- Covers the nose electronics of a spraying drone against rain, spray and a hose, and comes off for service.
- Datum: middle of the rear edge at the rim; x across, y forward, z up.
- Under it: a 150 × 54 mm circuit board centred at y = 39, and a computer 84 × 52 mm and 38 mm high centred at y = 106.
- It stands on a flat deck, on a rubber gasket 1.6 mm thick that should be squeezed to 1.3.
- M4 screws into the deck's bars at (±120, 30) and (±112.5, 115).
- Cables enter at the rear through a 6 mm rubber wall, 120 mm wide at its foot, 112 mm at its top and 60 mm high. One more lead enters at the front at x = 56, 16 mm up, through a similar small wall.
- A radar stands at y = 152. A carrying bar crosses 108 mm above the rim.
- Years of sun; 4,000 a year.

The hood carries no load but lives in sun and spray, so it is injection-moulded in ASA, which weathers well. The wall is 2.2 mm.

Both cable openings are notches that run out through the rim. The mould halves can shut on each other there, so no slides are needed. It also lets the hood lift straight off, once the carrying bar has been removed, while the cables stay in their rubber walls.

The roof is about 94 mm high at the rear, to clear the 60 mm cable wall and its bends, and falls to 60 mm at the radar. Both heights pass under the carrying bar. The sides have 3° of draft.

Four tabs, 2.5 mm thick, take the screws outside the gasket. Under each is a 9 mm foot that stands 1.3 mm below the rim. It meets the deck and sets the squeeze, however hard the screw is turned.

The part in build123d (millimetres):

```python
"""Hood."""

import math
from collections import namedtuple
from build123d import *

ROOT_X, ROOT_Y, ROOT_Z = 124, 212, 573
ARM_SWEEP = 41
SEAL_GAP = 1.3
DECK_T, DECK_GAP = 3, 72
FLOOR_Z = ROOT_Z - DECK_GAP / 2
BELLY_Z = FLOOR_Z - DECK_T
CLAMP_BOLTS = (28, 32)
COVER_WALL = 2.2
COVER_FROM = 272
COVER_TAB = 2.5
NOSE_BAR_W = 15
NOSE_BAR_TOE = 5
NOSE_BAR_SCREWS = (48, 133)
HOOD_L, HOOD_TIP_W, HOOD_CROWN = 150, 196, (94, 88, 60)
CABLE_WAY = (56, 60)
RADAR_LEAD = (56, 16)
Z = Vector(0, 0, 1)
SIDES = (-1, 1)
CORNERS = [(-1, -1), (1, -1), (-1, 1), (1, 1)]
PITCH = {3: 0.5, 4: 0.7, 5: 0.8, 6: 1, 8: 1.25, 10: 1.5, 16: 1.5}
Drilled = namedtuple("Drilled", "at along d depth kind", defaults=["plain"])  # kind: plain, reamed, tapped or blind (tapped)


def sin(angle):
    return math.sin(math.radians(angle))


def cos(angle):
    return math.cos(math.radians(angle))


def tan(angle):
    return math.tan(math.radians(angle))


def four(x, y):
    return [(sx * x, sy * y) for sx, sy in CORNERS]


def both_sides(half):
    """An outline from its right half."""
    return half + [(-p[0], *p[1:]) for p in half[::-1] if p[0]]


def inset(points, wall):
    """An anticlockwise outline moved in by a wall, with its corner radii."""
    moved = []
    for a, b, c in zip(points[-1:] + points, points, points[1:] + points[:1]):
        u, v = (Vector(b[:2]) - Vector(a[:2])).normalized(), (Vector(c[:2]) - Vector(b[:2])).normalized()
        p = Vector(b[:2]) + Z.cross(u + v) * wall / (1 + u.dot(v))
        moved.append((p.X, p.Y, *(r - math.copysign(wall, u.cross(v).Z) for r in b[2:])))
    return moved


def outline(points, plane=Plane.XY):
    """A closed sketch through (u, v) or (u, v, corner radius)."""
    if sum(a[0] * b[1] - a[1] * b[0] for a, b in zip(points, points[1:] + points[:1])) < 0:
        points = points[::-1]
    with BuildSketch(plane) as sketch:
        Polygon(*[p[:2] for p in points], align=None)
        for u, v, radius in (p for p in points if len(p) == 3):
            fillet(sketch.vertices().sort_by_distance((u, v, 0))[0], radius)
    return sketch.sketch


def pad(width, depth, radius, at=(0, 0, 0)):
    """A level sketch of a rounded rectangle."""
    with BuildSketch(Plane(origin=at)) as sketch:
        RectangleRounded(width, depth, radius)
    return sketch.sketch


def boss(d, z0, z1, places=((0, 0),), draft=1, mode=Mode.ADD):
    """Round features of diameter d at z0 that narrow toward z1."""
    h = abs(z1 - z0)
    add([Solid.make_cone(d / 2, d / 2 - h * tan(draft), h, Plane(origin=(x, y, z0), z_dir=Z * (z1 - z0))) for x, y in places], mode=mode)


def drill(holes):
    tools = []
    for hole in holes:
        mouth = Plane(origin=hole.at, z_dir=hole.along)
        tools.append(Solid.make_cylinder(hole.d / 2, hole.depth, mouth))
        if hole.kind == "blind":
            tools.append(Solid.make_cylinder((hole.d - PITCH[hole.d]) / 2, 3 * PITCH[hole.d], mouth.offset(hole.depth)))
    add(tools, mode=Mode.SUBTRACT)


def creases(shape):
    """The edges at which two faces meet at an angle."""
    sides = {}
    for face in shape.faces():
        for edge in face.edges():
            sides.setdefault(edge, []).append(face)
    return [e for e, f in sides.items() if len(f) == 2 and f[0].normal_at(e @ 0.5).get_angle(f[1].normal_at(e @ 0.5)) > 8]


def point_of(place, *xyz):
    return (place * Pos(*xyz)).position


HEADINGS = [math.degrees(math.atan2(sy * sin(ARM_SWEEP), sx * cos(ARM_SWEEP))) for sx, sy in CORNERS]
ROOTS = [Pos(x, y, ROOT_Z) * Rot(Z=heading) for (x, y), heading in zip(four(ROOT_X, ROOT_Y), HEADINGS)]
CRADLE_BOLTS, OUTER_BOLTS = ([tuple(point_of(root, x, s * CLAMP_BOLTS[1], 0))[:2] for root in ROOTS for s in SIDES] for x in (-CLAMP_BOLTS[0], CLAMP_BOLTS[0]))
NOSE_BOLTS = sorted(sorted(OUTER_BOLTS, key=lambda p: p[1])[:2])
NOSE_BARS = [Pos(*p, BELLY_Z - NOSE_BAR_W / 2) * Rot(Z=-90 - s * NOSE_BAR_TOE) for p, s in zip(NOSE_BOLTS, SIDES)]
HOOD_SCREWS = [tuple(point_of(bar, x, 0, 0))[:2] for x in NOSE_BAR_SCREWS for bar in NOSE_BARS]


def cover_plan(length, tip_w, wall):
    return outline(inset(both_sides([(103, 0, 26), (tip_w / 2, length, 32)]), wall))


def cover_body(length, tip_w, crown, wall):
    """A crowned cover from y = 0 outward, less a wall."""
    with BuildPart() as part:
        extrude(cover_plan(length, tip_w, wall), max(crown) + 10, taper=3)
        with BuildSketch(Plane.YZ):
            with BuildLine():
                arc = ThreePointArc([(y, z - wall * 1.04) for y, z in zip((-1, length / 2, length + 1), crown)])
                Polyline(arc @ 1, (length + 1, -1), (-1, -1), arc @ 0)
            make_face()
        extrude(amount=120, both=True, mode=Mode.INTERSECT)
        fillet([e for e in creases(part.part) if e.center().Z > 10], 19 - wall)
    return part.part


def notch(plane, half, height, radius, more):
    """A sketch of a notch in a cover's rim, or with more all round, of the rubber wall that fills it."""
    return outline(both_sides([(half + height * tan(4) + more, -1), (half + more, height + more, radius + more)]), plane)


def cable_way(more=0):
    return notch(Plane.XZ, *CABLE_WAY, 8, more)


def radar_notch(more=0):
    return notch(Plane.XZ.offset(-HOOD_L).shift_origin((RADAR_LEAD[0], HOOD_L, 0)), 8, RADAR_LEAD[1] + 8, 6, more)


def cover(length, tip_w, crown, screws, hole):
    """z = 0 is the rim; feet under the tabs set the squeeze of its seal."""
    feet = [(x, abs(y) - COVER_FROM) for x, y in screws]
    with BuildPart() as part:
        add(cover_body(length, tip_w, crown, 0))
        for x, y in feet[1::2]:
            extrude(pad(2 * x + 13, 16, 6, (0, y, 0)), COVER_TAB)
        boss(9, 0, -SEAL_GAP, feet)
        add(cover_body(length, tip_w, crown, COVER_WALL), mode=Mode.SUBTRACT)
        extrude(cable_way(), 12, both=True, mode=Mode.SUBTRACT)
        drill([Drilled((*p, COVER_TAB), -Z, hole, COVER_TAB + SEAL_GAP) for p in feet])
    return part.part


with BuildPart() as part:
    add(cover(HOOD_L, HOOD_TIP_W, HOOD_CROWN, HOOD_SCREWS, 4.5))
    extrude(radar_notch(), 8, both=True, mode=Mode.SUBTRACT)

result = part.part
```
